- Closes the front end of a drone's slide-in battery pack and holds its power plug. 200 a year.
- Datum: centre of the pack's front face; x across, z up, depth inward.
- Case: 62 x 86.4 mm outside, 59 x 83.4 mm inside; its open edge lies 3 mm deep.
- Plug: 26 x 12 mm body, flush with the front face, centred at x = 3; its 30 x 16 mm flange begins 2 mm deep.
- Circuit board inside: 54 x 72 mm, its front 9 mm deep.
- A 10 mm stick-on vent membrane goes inside, at x = −14, z = 26.
- The pack slides front first into its bay; pulling it out drags on the plug.
- Spray and damp outside; the cells may give off gas.

The cap has to seal the case, lead the pack into its bay and keep the plug from being pulled out. I print it in PA12 powder, which bonds well to a case of the same nylon.

The face is 3 mm thick at the rim and thinned to 2 mm inside, so the plug's flange lies behind it. Pulling the pack out presses the flange against solid nylon and doesn't rely on glue alone. The window is 0.3 mm wider and higher than the plug, for glue.

A hollow collar reaches 7.8 mm into the case with 0.15 mm a side. It aligns the two and gives the bond its length. It is only 1.35 mm thick, which leaves room round the board. A 2 mm chamfer on the front edges finds the bay, and a 5 mm hole under the membrane lets pressure out but keeps spray out.

CAD program (CadQuery, mm):

```python
"""Battery cap. The origin is the centre of the pack's rear face; the front face, the brief's datum, lies at y = 150, and depth runs toward -y."""

import cadquery as cq

GLUE = 0.3  # play of a bonded socket, on the diameter


def fit(d):
    """The radius of a socket that something of diameter d is bonded into."""
    return (d + GLUE) / 2


BATTERY = (62, 150, 86.4)
PLUG_X = 3
NOSE_CHAMFER = 2
PACK_VENT = (-14, 26)

wide, long, high = BATTERY
front = cq.Workplane("XZ", origin=(0, long, 0))

cap = (
    front.rect(wide, high)
    .extrude(3)
    .edges("|Y")
    .fillet(3)
    .faces(">Y")
    .edges()
    .chamfer(NOSE_CHAMFER)
)
lip = (
    front.workplane(offset=3)
    .rect(wide - 2 * 1.65, high - 2 * 1.65)
    .extrude(7.8)
    .edges("|Y")
    .fillet(1.5)
)
pocket = (
    front.workplane(offset=2)
    .rect(wide - 2 * 3, high - 2 * 3)
    .extrude(9)
    .edges("|Y")
    .fillet(1)
)
plug = front.center(PLUG_X, 0).rect(2 * fit(26), 2 * fit(12)).extrude(3)
vent = front.pushPoints([PACK_VENT]).circle(5 / 2).extrude(3)

result = cap.union(lip).cut(pocket).cut(plug).cut(vent)
```
